Design one half of a two-piece clamp that draws two toothed flanges of a robot arm together.

1. Both halves should be the same piece.
2. Measured from the plane where the flanges meet, each lip is 122 mm in diameter and its back starts at 2.7 mm. From there it slopes away at 30° to a neck of 116 mm.
3. The clamp sits in a groove 14 mm wide, with at least 0.8 mm left free on each side for a seal.
4. A rubber cover fits over it at 147 mm diameter, and nothing may stand out beyond that.
5. In use, the connection carries 300 Nm of bending and up to 330 Nm of torque. The teeth have flanks that rise at 30°, meet at about 57 mm mean radius and must stay closed.
6. Depot staff open and close it with a hex key.
7. 30,000 halves are needed a year.

Bending takes 2 x 300/0.057 = 10.5 kN to keep the teeth closed, and torque at most 330/(0.057 x tan 30°) = 10 kN. Two M5 screws at 4 Nm pull about 4 kN each. Through the 30° flanks that becomes roughly 12 to 16 kN, depending on friction. Either load alone is covered. Both together take up to 10.5 + 10 = 20.5 kN, so at 4 Nm the clamp falls 4.5 to 8.5 kN short. The screws must therefore be class 12.9 and tightened to 7 Nm: they then pull about 7 kN each, which becomes 21 to 28 kN. Both loads together still need a test at that torque.

The groove touches only the sloping backs. Its root clears the lip by 0.5 mm and its bore clears the neck by 0.5 mm. The halves stop 1.2 mm apart, so the screws always pull on the wedge.

Each half has a screw hole at one end and a thread at the other, which makes the two identical. An M5 x 20 screw engages 11.4 mm of aluminium. Its head sits in a pocket inside the 147 mm outline.

Forged 6061-T6 saves cutting a large ring from solid; the groove is then turned, and the pocket and holes are machined.

The part in build123d (millimetres):

```python
"""Large clamp half."""

from math import radians, tan
from build123d import *

PITCH = {2: 0.4, 3: 0.5, 4: 0.7, 5: 0.8, 6: 1.0}  # ISO 261 coarse
CLEAR = {2: 2.2, 3: 3.4, 4: 4.5, 5: 5.5, 6: 6.6}  # ISO 273
LEAD = 0.4  # lead-in chamfer


class Sizes:
    def __init__(self, **sizes):
        vars(self).update(sizes)


HEAVY = Sizes(name="Heavy", bearing="6807", journal=17.5, race=23.5, collar=19, seat=16, bore=11, pilot_bearing="6803", tube=8.5, flat=15.2, groove=15.15, circlip=1.5,
              pilot_race=13, glue=0.025, hub=4.2, key=8, ring=25, retainer=25, star=27, lug=35, catch=33, grommet=8, slots=(12, 16.5))  # groove and circlip: DIN 471
BEARING_WIDTH = 7
BOARD = 1.6
POST = 25
PLATE = 1.5
SOLENOID_AT = -3
SOLENOID_ANGLE = 225
SOCKET_ANGLES = {"J1": -27, "J2": 19, "J3": 39, "J4": -84, "J5": 90, "J6": 252}


class Module(Sizes):
    """One size of joint. Its z runs from the output to the lid, x along the branch, from where the two axes cross."""

    def __init__(j, **sizes):
        super().__init__(**sizes)
        j.mid = -j.out - j.band / 2  # middle of the connection at the output
        j.spline_at = -j.out + j.flange
        j.rollers_at = j.spline_at + j.spline_width
        j.cam_at = j.spline_at + 1.5
        j.hub_at = j.cam_at + j.head.hub  # the wave generator's hub is set back behind its circlip
        j.hub_end = j.hub_at + j.spline_width
        j.seal_at = -j.out + j.seal_depth
        j.hat_at = j.rollers_at + j.rollers_width + 0.5
        j.shoulder = j.hat_at + j.hat + j.plate
        j.stack_at = j.shoulder + 1 + j.winding
        j.stack_end = j.stack_at + j.stack
        j.back = j.stack_end + j.winding + 2  # underside of the rear wall
        j.front_bearing_at = j.shoulder - 0.5 - BEARING_WIDTH
        j.plate_at = j.board_at + BOARD + POST
        j.socket_angles = {**SOCKET_ANGLES, "J7": j.reader_angle + 5}
        j.lid_seats = [Rot(0, 0, a) * Pos(j.posts, 0, j.plate_at + PLATE + length) for a, length in zip(j.post_angles, j.lid_posts)]
        j.gear_thread = j.gear_screw[1] - (j.rollers_width + j.hat + j.plate) + 1.5
        j.boss_top = j.shoulder + j.gear_thread + 1.6 * j.gear_screw[0]
        j.sockets = j.posts - 0.5  # circle of the drive board's sockets
        j.board = j.radius - j.wall - 1.5
        j.board_grommet = j.board - 0.75 * j.head.grommet
        j.lead_hole = max(j.head.race + 2.5 + j.lead_way, j.stator - 9)
        j.solenoid_at = j.board_at + SOLENOID_AT
        j.solenoid_hole = j.solenoid_at - j.back + 0.5  # reamed through the rear wall
        j.solenoid = Rot(0, 0, SOLENOID_ANGLE) * Pos(j.head.catch, 0, j.solenoid_at)


LARGE = Module(name="Large", head=HEAVY, radius=75.5, out=81, side=81, band=14, rim=60, slant=18, top=93, top_slant=5, lid_taper=(2.4, 4.5), lid_edge=10,
               wall=4, flange=9, land=64, seal=7, seal_depth=1.5, spline=55, spline_width=14, flex=40.5, rollers=57, rollers_width=19, gear=71, hat=3.5, plate=5,
               gear_circle=66, gear_screw=(5, 35), output_circle=48, output_screw=(5, 30), floor=8, output_screws=16, register=53.5,
               stator=50, gap=30, stack=36, winding=6, board_at=36, brake_strip=0.9, lead_way=7, supply_bore=3.2, arch=16,
               posts=65, post_angles=(55, 150, 210, 305), lid_posts=(18, 10, 10, 18), reader_angle=175,
               bore=53, neck=58, lip=61, teeth=30, clamp=73.5, clamp_screw=66.5,
               gear_size=32, rated=280, peak=330, speed=120, motor=(3.5, 5), amps=14.5)
FLANK = 30
LIP_BACK = 2.7
CLAMP_WIDTH, CLAMP_GAP, CLAMP_SEAT, CLAMP_SCREW = 12, 1.2, 8, (5, 20)


def outline(corners, plane=Plane.XZ):
    """A closed sketch, by default the half section of a round piece. A corner is (r, z), (r, z, chamfer) or (r, z, "R", radius)."""
    with BuildSketch(plane) as sketch:
        with BuildLine():
            Polyline([c[:2] for c in corners], close=True)
        make_face()
        for c in corners:
            corner = sketch.vertices().sort_by_distance(c[:2])[0]
            if len(c) == 3:
                chamfer(corner, c[2])
            elif len(c) == 4:
                fillet(corner, c[3])
    return sketch.sketch


def drilled(diameter, depth):
    Cylinder(diameter / 2, depth, align=(Align.CENTER, Align.CENTER, Align.MAX), mode=Mode.SUBTRACT)


def tapped(size, depth):
    """A blind thread, and the tap drill's hole three pitches deeper."""
    drilled(size, depth)
    drilled(size - PITCH[size], depth + 3 * PITCH[size])


def boss(radius, height, mode=Mode.ADD):
    Cylinder(radius, height, align=(Align.CENTER, Align.CENTER, Align.MIN), mode=mode)


def lip_back(j, radius):
    return LIP_BACK + (j.lip - radius) * tan(radians(FLANK))


def clamp_section(j):
    inner, root, half = j.neck + 0.5, j.lip + 0.5, CLAMP_WIDTH / 2
    return outline([(inner, -half), (j.clamp, -half, LEAD), (j.clamp, half, LEAD), (inner, half), (inner, lip_back(j, inner)),
                    (root, lip_back(j, root)), (root, -lip_back(j, root)), (inner, -lip_back(j, inner))])


def clamp_screw_place(j):
    return Pos(j.clamp_screw, CLAMP_SEAT, 0) * Rot(-90, 0, 0)


j = LARGE

with BuildPart() as half:
    revolve(clamp_section(j), Axis.Z)
    split(bisect_by=Plane.ZX.offset(CLAMP_GAP / 2))
    with Locations(clamp_screw_place(j)):
        drilled(CLEAR[CLAMP_SCREW[0]], CLAMP_SEAT)
        boss(4.5, j.clamp, Mode.SUBTRACT)
        Box(j.clamp, 8, j.clamp, align=(Align.MIN, Align.CENTER, Align.MIN), mode=Mode.SUBTRACT)
    with Locations(Pos(-j.clamp_screw, CLAMP_GAP / 2, 0) * Rot(90, 0, 0)):
        tapped(CLAMP_SCREW[0], CLAMP_SCREW[1] - CLAMP_SEAT + 1)

result = half.part
```
